Design the piece that joins the left and right links of a small classroom forklift and carries its fork. With the lower pivot axis and the centre line as datum, it holds four pivot posts with 4.2 mm press-in shanks: their shoulders face outwards, 20 mm to each side, at heights 0 and 18 mm. The links run outside them. The fork's flat back, 45 mm wide, bears on a plane 8 mm ahead of the axis, and two M3 screws come through it from the front, 16 mm apart and 17 mm up. A 50 g payload sits 25.5 mm ahead of the axis, and a blocked fork can put 5 N on its tips, 41 mm ahead. The piece rides on the ends of the links, so its weight costs servo torque. Indoors, 3,000 a year.

The four posts must stay parallel to each other and to the fork's plane. A single U of 1.5 mm aluminium 5052-H32 does this: a flat face 8 mm ahead of the axis and two ears bent back, 28 mm high. It is laser-cut and takes two bends. The bare piece weighs about 6 g, which matters at the end of the links.

A blocked fork's moment, 5 × 41 = 205 N mm, becomes a horizontal pull and push of 11 N over the 18 mm between the pivots, shared by two sides. The ears are rounded 5 mm about the posts.

The posts' holes are drilled after bending, in a jig, because a small error in the bends would otherwise put the left and right pivots out of line. The same jig drills for two clinch nuts, pressed in from behind, so the fork's screws need no spanner. The face also has a long slot at mid-height, a shallow notch below and two spare holes.

CAD program (CadQuery, mm):

```python
"""Carriage."""

import cadquery as cq

T = 1.5  # all sheet
BEND_R = 1.5  # inside radius, the least for 5052-H32
BEND = BEND_R + T  # from a sheet's outer face to the start of its bend
M3_HOLE = 3.3
PRESS_HOLE = 4.2  # takes the shank of an M3 broaching standoff or self-clinching nut
PIVOT_RISE = 18  # from the lower to the upper pivots
HALF_W = 20  # from the centre line to the outer faces of the ears
LUG_R = 5  # sheet round each pivot
CORNER_R = 1
FACE_X = -8  # the carriage's front face
FORK_SCREW_Y, FORK_SCREW_Z = 8, 17
FACE_SLOT_L, FACE_SLOT_W = 26, 4.4  # its ends lie behind the fork
FACE_NOTCH_W, FACE_NOTCH_DEPTH = 22, 2.5  # likewise
FACE_HOLE_Z = (FORK_SCREW_Z, PIVOT_RISE - FORK_SCREW_Z)  # spare holes on the centre line


def bent_block(inset, radius):
    """A block as high as the carriage, inset from its outer faces, with its front corners rounded."""
    return (
        cq.Workplane("XY", origin=(FACE_X + inset, 0, -LUG_R))
        .box(LUG_R - FACE_X - inset, 2 * (HALF_W - inset), PIVOT_RISE + 2 * LUG_R, centered=(False, True, False))
        .edges("|Z and <X")
        .fillet(radius)
    )


front = cq.Workplane("YZ", origin=(FACE_X, 0, 0))

# the bent sheet, with its ears rounded about the pivots
carriage = bent_block(0, BEND).cut(bent_block(T, BEND_R))
carriage = carriage.edges("|Y and >X").fillet(LUG_R)

# notch in the lower edge of the face
notch = front.center(0, -LUG_R).rect(FACE_NOTCH_W, 2 * FACE_NOTCH_DEPTH).extrude(T)
carriage = (
    carriage.cut(notch)
    .edges("|X")
    .edges(
        cq.selectors.BoxSelector(
            (FACE_X - 1, -FACE_NOTCH_W / 2 - 0.1, -LUG_R - 0.1),
            (FACE_X + T + 1, FACE_NOTCH_W / 2 + 0.1, -LUG_R + FACE_NOTCH_DEPTH + 0.1),
        )
    )
    .fillet(CORNER_R)
)

# slot and holes in the face
slot = front.center(0, PIVOT_RISE / 2).slot2D(FACE_SLOT_L, FACE_SLOT_W).extrude(T)
spare_holes = front.pushPoints([(0, z) for z in FACE_HOLE_Z]).circle(M3_HOLE / 2).extrude(T)
fork_holes = (
    front.pushPoints([(y, FORK_SCREW_Z) for y in (FORK_SCREW_Y, -FORK_SCREW_Y)])
    .circle(PRESS_HOLE / 2)
    .extrude(T)
)

# pivot holes through both ears
pivot_holes = (
    cq.Workplane("XZ")
    .pushPoints([(0, 0), (0, PIVOT_RISE)])
    .circle(PRESS_HOLE / 2)
    .extrude(HALF_W + 1, both=True)
)

result = carriage.cut(slot).cut(spare_holes).cut(fork_holes).cut(pivot_holes)
```
